Each wheel of a construction robot is steered by a gearmotor, whose pinion turns a slewing ring with 120 outside teeth of module 2, 22 mm wide, at a centre distance of 140 mm. The gearmotor's shaft has a six-tooth ISO 14 spline, 16 × 20 mm with 4 mm teeth, which is 21 mm long from its shoulder; a 28 mm washer and a screw in the shaft's end hold the pinion against that shoulder. The ring needs up to 360 N m at 60° a second, in both directions, with the teeth open to site dust, and 160 pinions are needed a year.

A centre distance of 140 mm at module 2 leaves 20 teeth for the pinion, a ratio of 6:1. It therefore carries 360/6 = 60 N m, and the tooth force is 60/0.020 = 3.0 kN. On a 22 mm face the root stress is about 3000/(22 × 2 × 0.32) = 213 MPa.

I hob it from 16MnCr5 and case harden it, because dust in open gears would soon wear soft flanks. The bore is ground afterwards. The spline's grooves are 4.05 mm wide, so they still pass over 4 mm teeth after hardening. Between spline and tooth roots 7.5 mm of metal remains.

The pinion is 22 mm long throughout, 1 mm more than the spline, so the washer clamps the pinion and not the shaft's end. A 0.5 mm chamfer at the bore leads it onto the shaft. Each tooth is thinned by 0.1 mm for backlash.

The model, in CadQuery:

```python
"""Steering pinion."""

import math
import cadquery as cq

BACKLASH = 0.1
STEER_SPLINE = (16, 20, 4)  # ISO 14, six teeth: bore, outside, tooth
SPLINE_ROOM = 0.05  # the hubs are hardened after broaching, so their grooves are wider than the tooth: H11 of ISO 14
STEER_HUB = (STEER_SPLINE[0], STEER_SPLINE[1], STEER_SPLINE[2] + SPLINE_ROOM)
STEER_MODULE = 2
STEER_TEETH = 20
STEER_FACE = 22


def polar(r, angle):
    return r * math.cos(math.radians(angle)), r * math.sin(math.radians(angle))


def teeth(module, count):
    """The outline of an involute wheel of 20 degrees, with a tooth on +x."""
    pitch, angle = module * count / 2, math.radians(20)
    base, tip, root = pitch * math.cos(angle), pitch + module, pitch - 1.25 * module
    involute = lambda r: math.sqrt(max(r * r / base**2 - 1, 0)) - math.acos(min(base / r, 1))
    half = lambda r: math.degrees((math.pi * module - 2 * BACKLASH) / (4 * pitch) + involute(pitch) - involute(r))
    foot = max(base, root + 0.25 * module)
    middle = (foot + tip) / 2
    gap = 180 / count - half(foot) - math.degrees(0.2 * module / root)
    outline = cq.Workplane("XY").moveTo(*polar(root, gap - 180 / count))
    for k in range(count):
        at = 360 * k / count
        outline = (
            outline.lineTo(*polar(foot, at - half(foot)))
            .threePointArc(polar(middle, at - half(middle)), polar(tip, at - half(tip)))
            .threePointArc(polar(tip, at), polar(tip, at + half(tip)))
            .threePointArc(polar(middle, at + half(middle)), polar(foot, at + half(foot)))
            .lineTo(*polar(root, at + 180 / count - gap))
            .threePointArc(polar(root, at + 180 / count), polar(root, at + 180 / count + gap))
        )
    return outline.close()


def spline(size, zs):
    """Six straight-sided teeth round a core along z, ISO 14."""
    core, d, width = size
    plane = cq.Workplane("XY", origin=(0, 0, zs[0]))
    length = zs[1] - zs[0]
    bars = plane.rect(d + 1, width).extrude(length)
    for angle in (60, 120):
        bar = plane.rect(d + 1, width).extrude(length)
        bars = bars.union(bar.rotate((0, 0, 0), (0, 0, 1), angle))
    return bars.intersect(plane.circle(d / 2).extrude(length)).union(plane.circle(core / 2).extrude(length))


module = STEER_MODULE
count = STEER_TEETH
face = STEER_FACE
hub = STEER_HUB
mouth = (hub[0] + 1) / 2

result = (
    teeth(module, count)
    .extrude(face)
    .cut(spline(hub, (0, face)))
    .cut(cq.Workplane(obj=cq.Solid.makeCone(mouth, 0, mouth)))
)
```
